This wall closes the rear of an indoor robot's U-shaped sheet tub, which is 342 mm wide inside with 4 mm inside bends. Heights are from the tub's inner floor, widths from its middle. The tub's walls end 237 mm up, where the body shell is held by two M4 screws from above, 110 mm to each side and 16 mm behind the wall. A bumper bracket takes six M5 screws 10 mm up, at 30, 80 and 130 mm to each side, with a 6 mm sleeve for its lead between them. A charging block sits 100 mm up on two M4 screws 71 mm out; its live terminals fill 22 x 82 mm. Three 22 mm panel units go 130 mm up at 115 mm to each side, and 193 mm up in the middle. Two 22 mm sensors go 85 mm up, 150 mm out. Warm air must leave above the electronics tray, whose top is 185 mm up. The bumper meets obstacles at 0.1 m/s with 85 kg behind it. We build 100 a year.

The wall needs many openings and one ledge, so it is 3 mm 5052 sheet, laser-cut and folded once, then welded into the tub and powder-coated. The fold makes a 26 mm ledge at the top, which carries the shell's screws and stiffens the upper edge.

Three millimetres hold only about four turns of an M4 or M5 thread, so the bumper, block and shell holes are sized for press-in nuts. The lower corners are cut off by 4 mm to clear the tub's bends, and the ledge's outer corners by 13 mm.

The two sensor holes are cut at 22.4 mm and the hole for the bumper's sleeve at 7 mm. The powder coat takes about 0.15 mm off each, so holes of 22 and 6 mm would end up that much too small for what goes through them. The sensors keep 0.25 mm of play. The sleeve also passes through the bumper's bracket, which can shift 0.25 mm each way on its M5 screws in 5.5 mm holes, so its hole in the wall needs at least 6.65 mm before coating.

A 36 x 92 mm window behind the charging block keeps the live terminals at least 5 mm from the metal. Six upright slots on each side, 8 x 34 mm with 8 mm bridges, start 2 mm above the tray and give about 3,100 mm² for the air.

The part in CadQuery (millimetres):

```python
"""Rear bulkhead, in the robot's coordinates: the tub's inner floor is at z = 65, the wall's outer face at y = 324, and +y points to the rear."""

import cadquery as cq

CLINCH = {4: (5.4, 7.9, 2), 5: (6.4, 8.7, 2), 6: (8.7, 11, 4)}  # self-clinching nuts: shank, body, height
PLATE, PLATE_BEND = 3, 4  # frame sheet and its inside radius
TUB_X = 174
TUB_FLOOR = 62
TUB_TOP = 302
TUB_REAR = 324
TUB_IN = TUB_X - PLATE
LEDGE = 26
LEDGE_SCREW = 16
VENTS, VENT, VENT_PITCH, VENT_AT = 6, (8, 34), 16, (105, 269)  # on both sides, higher than the tray
BREAKER_AT, KEY_AT, DOCK_CAMERA_AT, PANEL_HOLE = (-115, 195), (115, 195), (0, 258), 22.3  # IEC 60947-5-1 panel hole
CHARGE_Z = 165
CHARGE_SCREW_X = 71
CHARGE_WINDOW = (36, 92)
REAR_SONAR_AT = (150, 150)
CARRIER_SCREW_DROP = 17
BUMPER_PORT_D = 7  # for a 6 mm sleeve, with room for the powder coat and the bracket's shift on its screws
CARRIER_SCREW_XS = (-130, -80, -30, 30, 80, 130)
REAR_BUMPER_Z = 92
SONAR_HOLE_D = 22.4  # for a 22 mm sensor, with room for the powder coat
END_BLOCK_X = 110
FLOOR_TOP = TUB_FLOOR + PLATE
SIDES = (1, -1)


def across_y(y):
    """A workplane at y whose axes are the product's x and z; its normal points forward."""
    return cq.Workplane("XZ", origin=(0, y, 0))


inside, under = TUB_REAR - PLATE, TUB_TOP - PLATE
carrier_z = REAR_BUMPER_Z - CARRIER_SCREW_DROP

# An end wall of the tub with its ledge
wall = (
    cq.Workplane("YZ")
    .polyline([
        (inside, FLOOR_TOP),
        (TUB_REAR, FLOOR_TOP),
        (TUB_REAR, under),
        (TUB_REAR + LEDGE, under),
        (TUB_REAR + LEDGE, TUB_TOP),
        (inside, TUB_TOP),
    ])
    .close()
    .extrude(TUB_IN, both=True)
    .edges(cq.selectors.NearestToPointSelector((0, TUB_REAR, under)))
    .fillet(PLATE_BEND)
    .edges(cq.selectors.NearestToPointSelector((0, inside, TUB_TOP)))
    .fillet(PLATE_BEND + PLATE)
    .edges("|Y").edges("<Z")
    .chamfer(PLATE_BEND)
    .edges("|Z").edges(">Y")
    .chamfer(LEDGE / 2)
)

ledge_nuts = (
    cq.Workplane("XY", origin=(0, 0, under))
    .pushPoints([(side * END_BLOCK_X, TUB_REAR + LEDGE_SCREW) for side in SIDES])
    .circle(CLINCH[4][0] / 2)
    .extrude(PLATE)
)

wall_holes = (
    across_y(TUB_REAR)
    .pushPoints([(x, carrier_z) for x in CARRIER_SCREW_XS])
    .circle(CLINCH[5][0] / 2)
    .pushPoints([(0, carrier_z)])
    .circle(BUMPER_PORT_D / 2)
    .pushPoints([(side * CHARGE_SCREW_X, CHARGE_Z) for side in SIDES])
    .circle(CLINCH[4][0] / 2)
    .pushPoints([BREAKER_AT, KEY_AT, DOCK_CAMERA_AT])
    .circle(PANEL_HOLE / 2)
    .pushPoints([(side * REAR_SONAR_AT[0], REAR_SONAR_AT[1]) for side in SIDES])
    .circle(SONAR_HOLE_D / 2)
    .extrude(PLATE)
)

vents = (
    across_y(TUB_REAR)
    .pushPoints([
        (side * VENT_AT[0] + (i - (VENTS - 1) / 2) * VENT_PITCH, VENT_AT[1])
        for side in SIDES
        for i in range(VENTS)
    ])
    .slot2D(VENT[1], VENT[0], 90)
    .extrude(PLATE)
)

# the charging block's live terminals stand clear of the metal
charge_window = (
    across_y(TUB_REAR)
    .center(0, CHARGE_Z)
    .rect(*CHARGE_WINDOW)
    .extrude(PLATE)
    .edges("|Y")
    .fillet(8)
)

result = wall.cut(ledge_nuts).cut(wall_holes).cut(vents).cut(charge_window)
```
